- Carries the maker's data and ratings of a large rotary table, to be read by someone standing beside it.
- It sits on the flat, painted steel side wall, which leans back by 21.5°.
- Free area on the wall, measured from the wall's top edge: 182 mm down to the foot of a junction box, and about 195 mm across between a small label and an air fitting.
- Chips, coolant mist and wiping with rags, for the life of the machine.
- No load.
- 12 a year.

What counts here is a large, lasting surface for the ratings. A 1 mm sheet of aluminium 5052 does not rust under coolant, and anodising to 10 µm hardens the face against rags and chips. Laser cutting gives the outline and the holes in one go, without a tool to pay for.

The data and ratings are printed in black into the open pores of the anodised layer, which is then sealed over them, as ink on top of it would be wiped off by rags and coolant. The plate is cut and chamfered before it is anodised, so that the layer covers its edges too. An inkjet prints it, which needs no screen for 12 a year and lets each plate have its own serial number. The print has no depth, and is left out of the model.

At 168 × 172 mm the plate uses most of the free area and still keeps clear of the junction box's foot and the air fitting.

Four 3.6 mm holes, 7 mm in from the edges, take M3 screws. Screws hold where an adhesive could be crept under by coolant. With one in each corner, the thin sheet lies flat on the wall.

The corners are rounded to 3 mm and the front edge has a 0.3 mm chamfer, so that a rag or a sleeve does not catch on it. The back edge stays square against the paint.

The model, in CadQuery:

```python
"""Data plate."""

import cadquery as cq

SHEET_BREAK = 0.3
DATA_W = 168
DATA_H = 172
TAG_T = 1
CLEAR = {3: 3.6, 5: 5.5, 6: 6.6, 8: 9, 10: 11, 12: 13, 16: 17.5, 20: 22}

DATA_BOLTS = [(a * (DATA_W / 2 - 7), b * (DATA_H / 2 - 7)) for a in (-1, 1) for b in (-1, 1)]

# anodised, printed into the open pores, then sealed; the print has no depth
result = (
    cq.Workplane("XY")
    .rect(DATA_W, DATA_H)
    .extrude(TAG_T)
    .edges("|Z")
    .fillet(3)
    .faces(">Z")
    .edges()
    .chamfer(SHEET_BREAK)
    .faces(">Z")
    .workplane(origin=(0, 0, TAG_T))
    .pushPoints(DATA_BOLTS)
    .hole(CLEAR[3])
)
```
